We need the link between a robot's shoulder and elbow, 300 a year. Both axes run along y; the shoulder is at z 0, the elbow at z 720.

Shoulder reducer: output face y 79, Ø182 spigot, eight M12 on Ø108, Ø10 dowel. Elbow reducer: face y 103, Ø118 spigot, eight M10 on Ø78, Ø8 dowel. Both bolt on from the arm's far side, +y, and drain their old grease through the arm.

The elbow sweeps a 158 mm radius up to y 94. A 24 mm harness enters at the shoulder from +y, runs up hidden, and leaves at the elbow.

Stops: a 50 × 20 mm steel horn at z 135, on the −y side, takes 20 kN across the arm. A steel arc, radius 112–143 round the elbow and centred 5° off straight down, toward +x, takes 8 kN and is held by two M10.

Peak torque is 2690 N m at the shoulder and 1020 N m at the elbow; sideways swings bend it too. Mass here loads the shoulder. The air is dusty.

The arm must be light, stiff in bending and twist, and hollow for the harness. That points to a closed box in A356, sand cast round a core, heat treated to T6 and then milled.

The waist is 110 × 65 mm with 8 mm walls. With the full 2690 N m there, stress is 2690 N m × 55 mm / 3.2 × 10⁶ mm⁴ ≈ 46 MPa. The box starts at y 105, clear of the elbow's sweep at 94.

Each end swells into a round hub, open on the far side so that the carrier screws can be reached. The floors under them are 21 mm thick at the shoulder and 14 mm at the elbow.

The horn sits in a pocket 10 mm deep, in a lug whose root has a 12 mm radius. Sideways bending also passes through this lug, so the wall behind it is 14 mm and tapers back to 8. Two holes in the inner face, Ø44 and Ø36, support the core and are plugged afterwards.

The part in build123d (millimetres):

```python
"""Upper arm."""

import math
from collections import namedtuple
from functools import cache
from build123d import *

UPPER_ARM = 720
WAYS = {"+X": (1, 0, 0), "-X": (-1, 0, 0), "+Y": (0, 1, 0), "-Y": (0, -1, 0), "+Z": (0, 0, 1), "-Z": (0, 0, -1)}
PITCH = {3: 0.5, 4: 0.7, 5: 0.8, 6: 1, 8: 1.25, 10: 1.5, 12: 1.75}
TAP_DRILL = {3: 2.5, 4: 3.3, 5: 4.2, 6: 5, 8: 6.8, 10: 8.5, 12: 10.2}
CLEAR = {3: 3.4, 4: 4.5, 5: 5.5, 6: 6.6, 8: 9, 10: 11, 12: 13.5}
DRILL_POINT = 140
PLUG, PLUG_PITCH, PLUG_THREAD = 8, 1, 11  # ports for taper plugs DIN 906 M8 x 1, which a grease nipple fits too
DOWELS = {5: 12, 6: 12, 8: 16, 10: 20}  # ISO 2338 m6, diameter and length; half of each stands in either piece
DOWEL_FLOAT = 1  # where a pilot centres a flange, a dowel far from the axis only clocks it, in a radial slot with this room at each end
STOCK = 3  # on the faces of castings that are machined
LEAD = 0.6  # lead-in chamfer of seats, spigots and shaft ends
PLAY = 0.04  # of a spigot in its pilot, on the diameter
Holes = namedtuple("Holes", "way points d depth kind sink", defaults=("through", None))
Seat = namedtuple("Seat", "way at d depth cored lead", defaults=(0, LEAD))  # a bore from its mouth; cored: the hole as cast
Slot = namedtuple("Slot", "way at width length depth turn")  # round-ended, with a lead-in; turn: from the x of its face
Land = namedtuple("Land", "way at width length corner stock", defaults=(STOCK,))  # a flat face, milled down through its stock


def on(way, at=(0, 0, 0)):
    return Plane(at, (0, 1, 0) if way[1] == "X" else (1, 0, 0), WAYS[way])


def put(way, at, turn=0):
    """The place of a piece whose own z points that way."""
    return Location(on(way, at)) * Rot(0, 0, turn)


def polar(r, angle, centre=(0, 0)):
    return centre[0] + r * math.cos(math.radians(angle)), centre[1] + r * math.sin(math.radians(angle))


def space(axis, height, spots):
    """Points at that height along the axis; spots are (y, z), (x, z) or (x, y)."""
    return [{"X": (height, u, v), "Y": (u, height, v), "Z": (u, v, height)}[axis] for u, v in spots]


def circle(pcd, count, start=0, centre=(0, 0)):
    return [polar(pcd / 2, start + 360 * k / count, centre) for k in range(count)]


def grid(us, vs):
    return [(u, v) for u in us for v in vs]


def box(u0, u1, v0, v1, r=0):
    return [(u0, v0, r), (u1, v0, r), (u1, v1, r), (u0, v1, r)]


def both_sides(half):
    """An outline that is symmetric about its second axis, from its right half."""
    return [*half, *((-p[0], *p[1:]) for p in half[::-1])]


def swung(points, angle, centre=(0, 0)):
    return [(*polar(math.hypot(p[0], p[1]), angle + math.degrees(math.atan2(p[1], p[0])), centre), *p[2:]) for p in points]


def disc(way, at, d, stock=STOCK):
    return Land(way, at, d, d, d / 2, stock)


def dowel_hole(way, at, d):
    return Holes(way, [at], d, DOWELS[d] / 2 + 0.5, "ream")


def dowel_slot(way, at, d, centre=(0, 0, 0)):
    u, v, _ = on(way, centre).to_local_coords(Vector(at))
    return Slot(way, at, d + PLAY, d + PLAY + 2 * DOWEL_FLOAT, dowel_hole(way, at, d).depth, math.degrees(math.atan2(v, u)))


Cycloid = namedtuple("Cycloid", "od body nose start seat length pcd count screw carrier out_pcd out_count out_screw bore dowel")
RV2 = Cycloid(244, 208, 6, 25, 47, 67, 226, 12, 10, 182, 108, 8, 12, 27, 10)
RV3 = Cycloid(159, 133, 6, 19, 35, 59, 147, 12, 6, 118, 78, 8, 10, 23, 8)
CLAMP_RING_T = 3  # steel rings spread the carrier screws' load on the aluminium arm


def carrier_spots(c, centre=(0, 0)):
    """A carrier's screws stand half a pitch off its dowel, which lies on +x."""
    return circle(c.out_pcd, c.out_count, 180 / c.out_count, centre)


CHEEK_FACE = 32
J2_FACE = CHEEK_FACE + RV2.seat
J2_ZERO_R = 135
HORN = (50, 20, 50)
HORN_SUNK = 10
HORN_PITCH = 30
BLOCK = (46, 32, 37)
BLOCK_CORNER = 3.5
KEYED_PLAY = 0.1


def block_outline(by, corner, size=BLOCK):
    return box(-size[0] / 2 - by, size[0] / 2 + by, -size[1] / 2 - by, size[1] / 2 + by, corner)


ARM_INNER, ARM_PARTING, ARM_WALL = 105, 120, 8
ARM_ROWS = [(0, 88, 148), (70, 83, 164), (140, 71, 170), (210, 62, 170), (290, 56, 170), (370, 55, 170), (460, 55, 170), (550, 58, 169), (635, 63, 164), (UPPER_ARM, 66, 150)]  # z, half width, back
ARM_CORNERS = (13, 18)
J3_SIDE = 68  # the elbow's face for the J3 reducer
J3_FACE = J3_SIDE + RV3.seat
PILOT = 3
LOWER_BACK, UPPER_BACK, LOWER_FLOOR, UPPER_FLOOR = 172, 166, 100, 120  # the far side
LOWER_HUB = [(0, J2_FACE - PILOT - STOCK), (99, J2_FACE - PILOT - STOCK), (101, ARM_PARTING), (97, 142, 50), (79, LOWER_BACK + STOCK), (0, LOWER_BACK + STOCK)]
UPPER_HUB = [(0, J3_FACE - PILOT - STOCK), (76, J3_FACE - PILOT - STOCK), (77, ARM_PARTING), (74, 142, 40), (63, UPPER_BACK + STOCK), (0, UPPER_BACK + STOCK)]
LOWER_ROOM = [(0, LOWER_FLOOR + STOCK), (88, LOWER_FLOOR + STOCK, 7), (87, 138, 20), (66, 162, 4), (66, 200), (0, 200)]
UPPER_ROOM = [(0, UPPER_FLOOR + STOCK), (65, UPPER_FLOOR + STOCK, 6), (64, 140, 12), (50, 156, 4), (50, 200), (0, 200)]
ARM_PLUGS = [(223, 44), (489, 36)]  # z and diameter of the core holes
ARM_LUG, ARM_LUG_FACE, ARM_LUG_BLEND = box(-37, 37, 60, J2_ZERO_R + 17, 8), 78, 12
LUG_WALL, LUG_WALL_FROM, LUG_WALL_TAPER = 14, 60, (170, 197)
LUG_BACKING = [(ARM_INNER, LUG_WALL_FROM), (ARM_INNER + LUG_WALL, LUG_WALL_FROM), (ARM_INNER + LUG_WALL, LUG_WALL_TAPER[0], 30), (ARM_INNER + ARM_WALL, LUG_WALL_TAPER[1]), (ARM_INNER, LUG_WALL_TAPER[1])]
HORN_FLOOR = ARM_LUG_FACE + HORN_SUNK  # the horn is screwed on with two flush screws, since the casting must lie flat for milling
HORN_POCKET = swung(block_outline(KEYED_PLAY / 2, BLOCK_CORNER - 0.3, HORN), 0, (0, J2_ZERO_R))
LOWER_COVER = (158, 146)
UPPER_COVER = (126, 113)
ARC_R = (112, 143)
ARC_HALF = 23
ARC_MIDDLE = -85
ARC_BOSS_INSIDE = 122
ARC_SPOTS = [polar(sum(ARC_R) / 2, side * 6.5) for side in (-1, 1)]
ARM_TOP = (0, UPPER_ARM)
UPPER_RING_SEAT = UPPER_FLOOR - CLAMP_RING_T
J3_STOPS = (74, -195)  # a lug on the elbow meets the arc's pads at these angles, down and up
STOP_LUG_ENDS = (ARC_MIDDLE + ARC_HALF - J3_STOPS[1], 360 + ARC_MIDDLE - ARC_HALF - J3_STOPS[0])
STOP_LUG_MIDDLE = sum(STOP_LUG_ENDS) / 2
J3_ZERO_R, ZERO_PIN = 97, 6  # with the forearm square to the arm, a pin passes from an ear of the arm into that lug
ZERO_EAR = swung(box(60, J3_ZERO_R + 9, -9, 9, 8.5), STOP_LUG_MIDDLE, ARM_TOP)
ZERO_EAR_BACK = ARM_PARTING + 4
J2_DRAIN, J3_DRAIN = (44, 14, 88, 100), (38, 10.5, 109, 77)
CLIP_Z = ARM_PLUGS[0][0]
CLIP_SEAT = 158
CLIP_BAND = (20, 2.5)
UPPER_ARM_CUTS = {
    "shoulder face": disc("-Y", (0, J2_FACE - PILOT, 0), 204),
    "shoulder pilot": Seat("-Y", (0, J2_FACE - PILOT, 0), RV2.carrier + PLAY, PILOT),
    "elbow face": Land("-Y", (0, J3_FACE - PILOT, UPPER_ARM - 35), 204, 250, 10),
    "elbow pilot": Seat("-Y", (0, J3_FACE - PILOT, UPPER_ARM), RV3.carrier + PLAY, PILOT),
    "J2 sump": Seat("-Y", (0, J2_FACE, 0), *J2_DRAIN[:2], 0, 0),
    "J3 sump": Seat("-Y", (0, J3_FACE, UPPER_ARM), *J3_DRAIN[:2], 0, 0),
    "J2 grease outlet": Holes("-Z", [(0, J2_DRAIN[2], -J2_DRAIN[3])], PLUG, J2_DRAIN[3] - J2_DRAIN[0] / 2 + 1, "plug"),
    "J3 grease outlet": Holes("+Z", [(0, J3_DRAIN[2], UPPER_ARM + J3_DRAIN[3])], PLUG, J3_DRAIN[3] - J3_DRAIN[0] / 2 + 1, "plug"),
    "J2 dowel": dowel_slot("-Y", (RV2.out_pcd / 2, J2_FACE, 0), RV2.dowel),
    "J3 dowel": dowel_slot("-Y", (RV3.out_pcd / 2, J3_FACE, UPPER_ARM), RV3.dowel, (0, 0, UPPER_ARM)),
    **{f"plug hole {k + 1}": Seat("-Y", (0, ARM_INNER, z), d, ARM_WALL + 1, d - 6, 0) for k, (z, d) in enumerate(ARM_PLUGS)},
    "stop screws": Holes("-Y", space("Y", J3_FACE - PILOT, swung(ARC_SPOTS, ARC_MIDDLE, ARM_TOP)), 10, ARC_BOSS_INSIDE - J3_FACE + PILOT, "tap through"),
    "dress pack screws": Holes("-Y", space("Y", ARM_INNER, grid((-29, 29), (561,))), 5, ARM_WALL, "tap through"),
    "horn screws": Holes("-Y", space("Y", HORN_FLOOR, circle(HORN_PITCH, 2, 0, (0, J2_ZERO_R))), 8, 21, "tap"),
    "J3 zero pin hole": Holes("-Y", space("Y", J3_FACE - PILOT, [polar(J3_ZERO_R, STOP_LUG_MIDDLE, ARM_TOP)]), ZERO_PIN, ZERO_EAR_BACK - J3_FACE + PILOT, "ream through"),
    "lower rim": disc("+Y", (0, LOWER_BACK, 0), 180),
    "upper rim": disc("+Y", (0, UPPER_BACK, UPPER_ARM), 140),
    "lower floor": disc("+Y", (0, LOWER_FLOOR, 0), 129),
    "upper floor": disc("+Y", (0, UPPER_RING_SEAT, UPPER_ARM), 97, STOCK + CLAMP_RING_T),
    "J2 carrier screws": Holes("+Y", space("Y", LOWER_FLOOR, carrier_spots(RV2)), CLEAR[12], LOWER_FLOOR - J2_FACE),
    "J3 carrier screws": Holes("+Y", space("Y", UPPER_RING_SEAT, carrier_spots(RV3, ARM_TOP)), CLEAR[10], UPPER_RING_SEAT - J3_FACE),
    "accessory screws": Holes("+Y", [(0, ARM_ROWS[4][2], z) for z, _ in ARM_PLUGS], 8, ARM_ROWS[4][2] - CLIP_SEAT, "tap through"),  # the lower one holds a clip inside the arm, which grips the harness
    "lower cover screws": Holes("+Y", space("Y", LOWER_BACK, circle(LOWER_COVER[1], 4, 45)), 4, 8, "tap"),
    "upper cover screws": Holes("+Y", space("Y", UPPER_BACK, circle(UPPER_COVER[1], 4, 45, ARM_TOP)), 4, 8, "tap"),
}


def across(axis, height):
    return {"X": Plane.YZ.offset(height), "Y": Plane.XZ.offset(-height), "Z": Plane.XY.offset(height)}[axis]


def outline(points, plane=Plane.XY):
    """A polygon; a third number rounds that corner."""
    area = sum(a[0] * b[1] - a[1] * b[0] for a, b in zip(points, [*points[1:], points[0]]))
    with BuildSketch(plane) as sketch:
        Polygon(*[p[:2] for p in (points if area > 0 else points[::-1])], align=None)
        for u, v, *r in points:
            if r and r[0]:
                fillet(sketch.vertices().sort_by_distance((u, v, 0))[0], r[0])
    return sketch.sketch


def inset(points, by):
    """The polygon with each side moved inward."""
    sense = math.copysign(1, sum(a[0] * b[1] - a[1] * b[0] for a, b in zip(points, [*points[1:], points[0]])))
    moved = []
    for k, p in enumerate(points):
        before, after = (Vector(p[:2]) - Vector(points[k - 1][:2])).normalized(), (Vector(points[(k + 1) % len(points)][:2]) - Vector(p[:2])).normalized()
        step = Vector(-before.Y - after.Y, before.X + after.X) * (sense * by / (1 + before.dot(after)))
        moved.append((p[0] + step.X, p[1] + step.Y, *(max(r - by, 2) if r else 0 for r in p[2:])))
    return moved


def prism(points, axis, start, end, draft=0, edge=0, mode=Mode.ADD):
    """An outline drawn along an axis, with draft and a rounded far edge."""
    way = Vector(WAYS["+" + axis]) * math.copysign(1, end - start)
    with BuildPart() as lump:
        if draft:
            loft([outline(points, across(axis, start)), outline(inset(points, abs(end - start) * math.tan(math.radians(draft))), across(axis, end))], ruled=True)
        else:
            extrude(outline(points, across(axis, start)), abs(end - start), dir=way)
        if edge:
            fillet(lump.faces().sort_by(Axis((0, 0, 0), way))[-1].edges(), edge)
    add(lump.part, mode=mode)


def turned(profile, axis="Z", centre=(0, 0), mode=Mode.ADD):
    """A profile of (radius, height) turned about a line along the axis."""
    plane = on("+" + axis, space(axis, 0, [centre])[0])
    revolve(outline(profile, Plane(plane.origin, plane.x_dir, -plane.y_dir)), Axis(plane.origin, plane.z_dir), mode=mode)


def rod(d, start, end, axis="Z", centre=(0, 0), mode=Mode.ADD):
    turned([(0, start), (d / 2, start), (d / 2, end), (0, end)], axis, centre, mode)


def blend(builder, radius):
    """Fillets the corner where the last feature meets the body."""
    fillet(builder.edges(Select.NEW), radius)


def hole_profile(holes):
    """(radius, height above the face) of one hole; threads stand at their major diameter."""
    r, depth, cone = holes.d / 2, holes.depth, math.tan(math.radians(90 - DRILL_POINT / 2))
    top = [(0, holes.sink[1]), (holes.sink[0] / 2, holes.sink[1]), (holes.sink[0] / 2, 0), (r, 0)] if holes.sink else [(0, 1), (r, 1)]
    if holes.kind.endswith("through"):
        return [*top, (r, -depth - 1), (0, -depth - 1)]
    if holes.kind == "blind":
        return [*top, (r, -depth), (0, -depth - r * cone)]
    if holes.kind == "plug":
        core = r - PLUG_PITCH / 2
        return [*top, (r, -PLUG_THREAD), (core, -PLUG_THREAD), (core, -depth), (0, -depth - core * cone)]
    core, run_out = (TAP_DRILL[holes.d] / 2, 2 * PITCH[holes.d]) if holes.kind == "tap" else (r - 0.1, 1)
    return [*top, (r, -depth), (core, -depth), (core, -depth - run_out), (0, -depth - run_out - core * cone)]


def machine(*features):
    """Cuts lands, seats, slots and holes."""
    for f in features:
        with BuildPart() as cutter:
            if isinstance(f, Holes):
                turned(hole_profile(f))
            elif isinstance(f, Seat):
                mouth = [(0, 1), (f.d / 2 + f.lead, 1), (f.d / 2 + f.lead, 0), (f.d / 2, -f.lead)] if f.lead else [(0, 1), (f.d / 2, 1)]
                turned([*mouth, (f.d / 2, -f.depth), (0, -f.depth)])
            elif isinstance(f, Slot):
                with BuildSketch() as flanks:
                    SlotOverall(f.length, f.width, f.turn)
                extrude(flanks.sketch, -f.depth)
                with BuildSketch() as mouth:
                    SlotOverall(f.length + 2 * LEAD, f.width + 2 * LEAD, f.turn)
                extrude(mouth.sketch, -LEAD, taper=45)
            elif f.corner == f.width / 2:
                rod(f.width, 0, f.stock + 0.5)
            else:
                prism(box(-f.width / 2, f.width / 2, -f.length / 2, f.length / 2, f.corner), "Z", 0, f.stock + 0.5)
        with Locations(*[put(f.way, p) for p in (f.points if isinstance(f, Holes) else [f.at])]):
            add(cutter.part, mode=Mode.SUBTRACT)


def arm_beam(wall):
    sections = []
    for z, half, back in ARM_ROWS:
        z = min(max(z, wall), UPPER_ARM - wall)
        lean = math.tan(math.radians(2.5))
        corners = [(half - lean * (ARM_PARTING - ARM_INNER), ARM_INNER, ARM_CORNERS[0]), (half, ARM_PARTING), (half - lean * (back - ARM_PARTING), back, ARM_CORNERS[1])]
        if wall:
            corners = [(half - wall - 1, ARM_INNER + wall, 6), (half - wall - 1, back - wall, ARM_CORNERS[1] - wall)]
        sections.append(outline(both_sides(corners), across("Z", z)))
    loft(sections)


@cache
def upper_arm_outside():
    with BuildPart() as arm:
        arm_beam(0)
        prism(ARM_LUG, "Y", ARM_INNER + 3, ARM_LUG_FACE, 3)
        blend(arm, ARM_LUG_BLEND)
        turned(LOWER_HUB, "Y")
        fillet(arm.edges(Select.NEW).filter_by_position(Axis.Y, ARM_LUG_FACE + 1, LOWER_BACK), 10)
        turned(UPPER_HUB, "Y", ARM_TOP)
        for face in (J3_FACE - PILOT - STOCK, ZERO_EAR_BACK):
            prism(ZERO_EAR, "Y", ARM_PARTING, face, 3)
        prism(swung(box(ARC_R[0] - 4, ARC_R[1] + 4, -31, 31, 8), ARC_MIDDLE, ARM_TOP), "Y", ARM_INNER + 2, J3_FACE - PILOT - STOCK, 5)
        blend(arm, 5)
    return arm.part


@cache
def upper_arm_room():
    with BuildPart() as room:
        arm_beam(ARM_WALL)
        rod(140, ARM_INNER, UPPER_FLOOR + STOCK + 1, "Y", ARM_TOP, Mode.SUBTRACT)
        prism(swung(box(*ARC_R, -27, 27, 8), ARC_MIDDLE, ARM_TOP), "Y", ARM_INNER, ARC_BOSS_INSIDE, 5, mode=Mode.SUBTRACT)
        rod(CLIP_BAND[0] + 4, CLIP_SEAT, LOWER_BACK, "Y", (0, CLIP_Z), Mode.SUBTRACT)
        prism(LUG_BACKING, "X", -ARM_ROWS[0][1], ARM_ROWS[0][1], mode=Mode.SUBTRACT)
        turned(LOWER_ROOM, "Y")
        turned(UPPER_ROOM, "Y", ARM_TOP)
        for z, d in ARM_PLUGS:
            turned([(0, 80), (d / 2 - 4, 80), (d / 2 - 3, ARM_INNER), (d / 2 - 3, ARM_PARTING), (0, ARM_PARTING)], "Y", (0, z))
    return room.part


with BuildPart() as arm:
    add(upper_arm_outside())
    add(upper_arm_room(), mode=Mode.SUBTRACT)
    prism(HORN_POCKET, "Y", HORN_FLOOR, ARM_LUG_FACE - 1, mode=Mode.SUBTRACT)
    machine(*UPPER_ARM_CUTS.values())

result = arm.part
```
